A trigger-operated air valve in a spray gun needs a seat that closes tightly under a light spring. The seat goes into a brass sleeve. Positions are in mm behind the sleeve's inner shoulder.

- Sleeve: pocket 10.0 across and straight to 3, then a 10.2 chamber; the shoulder's hole is 8
- Valve stem: neck 5.2 across, then a 90 degree cone up to 8; shut, the cone's small end stands at 2.1
- The stem's front, 6.94 across, is pushed through the seat at assembly, with a greased O-ring in its groove that stands out to 7.35
- Closing force: 17 N from the spring and about 4 N from air at 2 bar, both toward the shoulder
- Open area round the neck: at least 15 mm²
- Dry or slightly oily air
- Must stay put when the stem lifts
- 8,000 a year

With only 21 N to close it, the seat has to yield a little to the cone, so it is a plain ring turned from PTFE.

The bore is 7 mm. The stem's 6.94 mm front must pass, and the open area round the neck is 0.785 × (7² − 5.2²) = 17 mm². The cone is 7 mm across at 2.1 + (7 − 5.2) / 2 = 3 mm behind the shoulder, so a 3 mm thick ring meets it with its rear edge, and also fills the straight part of the pocket.

The outside is 10.05 mm, pressed into the 10.0 mm pocket, which holds the ring when the stem lifts. Pressing closes the bore by about as much, so the stem just slides through, and the soft ring gives way if it must. The stem's O-ring is squeezed by about 0.2 mm a side as it passes, and its groove has room for that. The seat's rear edge has no lead-in, because it seals on the cone, so the O-ring must be greased and the stem pushed in slowly. Spring and air both push it onto the shoulder, which supports it from 8 mm outward.

The model, in OpenSCAD:

```openscad
// Valve seat.

$fn = 96;

SLEEVE_BORE = 7;
VALVE_SEAT_D = 10;
VALVE_SEAT_L = 3;
GRIP = 0.05;  // spring and air both press the seat onto its shoulder

eps = 0.01;

d = VALVE_SEAT_D + GRIP;
hole = SLEEVE_BORE;
length = VALVE_SEAT_L;

module valve_seat() {
    rotate([0, 90, 0])
        difference() {
            cylinder(d = d, h = length);
            translate([0, 0, -eps])
                cylinder(d = hole, h = length + 2 * eps);
        }
}

valve_seat();
```
